The seam between the two metal halves of an optical module would leak radio noise, so a conductive seal runs in a groove 0.9 mm wide and 0.64 mm deep along each side. From the mid-plane and the rear edge, the groove's middle follows x 18.55 from y 23.6 to 98, turns 45 degrees inward to x 14.9, goes forward to y 104.7 and then inward to x 7.3, where the seal must meet a ring round the ports. The other side is its mirror image. Lips too thin to cast are left out: the groove has no outer lip behind y 68.6, and no inner lip from y 61 to 97 but for a screw boss on one side. The seal is therefore glued to the groove's floor. The halves close face to face at up to 70 °C, and the seal should be squeezed 10 to 25%. With two in each module, 40,000 a year are needed.

A loose straight cord would have to be coaxed round three bends, so the bead is moulded to the groove's path, with bends of 1.2 mm radius on its middle line. The material is silicone filled with nickel and graphite. The glue must conduct too, or it would insulate the bead from the groove.

The section is 0.6 mm wide and 0.8 mm high. Closing the halves presses it to 0.64 mm, a squeeze of 20%. Its 0.48 mm² fill 83% of the groove where both lips stand, and less elsewhere, so the rubber has room to spread and does not hold the halves apart.

Top and bottom are alike. Turned over, the bead becomes its own mirror image and fits the other side, so one flat mould, parted at half the height, serves both and nobody can pick the wrong hand.

The model, in OpenSCAD:

```openscad
// Seam gasket. The seam gasket at its free height; turned over, it fits the other side.

$fn = 96;

BEAD = [0.6, 0.8];
BEAD_R = 1.2;
BEAD_X = 18.55;
BEAD_INSET = 14.9;
RING_Y = 104.7;
BEAD_PATH = [[BEAD_X, 23.6], [BEAD_X, 98], [BEAD_INSET, 98 + BEAD_X - BEAD_INSET], [BEAD_INSET, RING_Y], [7.3, RING_Y]];

half = BEAD[0] / 2;
tangent = BEAD_R * tan(22.5);  // from a 45 degree bend's corner to the ends of its arc
start = BEAD_PATH[0];
low = BEAD_PATH[1];
high = BEAD_PATH[2];
ring = BEAD_PATH[3];
end = BEAD_PATH[4];

function arc(centre, r, from, to) =
    let (steps = ceil(abs(to - from) * $fn / 360))
    [for (i = [0 : steps])
        let (a = from + (to - from) * i / steps)
        centre + r * [cos(a), sin(a)]];

// the middle line bends at BEAD_R, the two sides about the same centres
function side(shift) = concat(
    [start + [shift, 0]],
    arc(low + [-BEAD_R, -tangent], BEAD_R + shift, 0, 45),
    arc(high + [BEAD_R, tangent], BEAD_R - shift, 225, 180),
    arc(ring + [-BEAD_R, -BEAD_R], BEAD_R + shift, 0, 90),
    [end + [0, shift]]
);

outer = side(half);
inner = side(-half);

module bead() {
    linear_extrude(height = BEAD[1], center = true)
        polygon(concat(outer, [for (i = [len(inner) - 1 : -1 : 0]) inner[i]]));
}

bead();
```
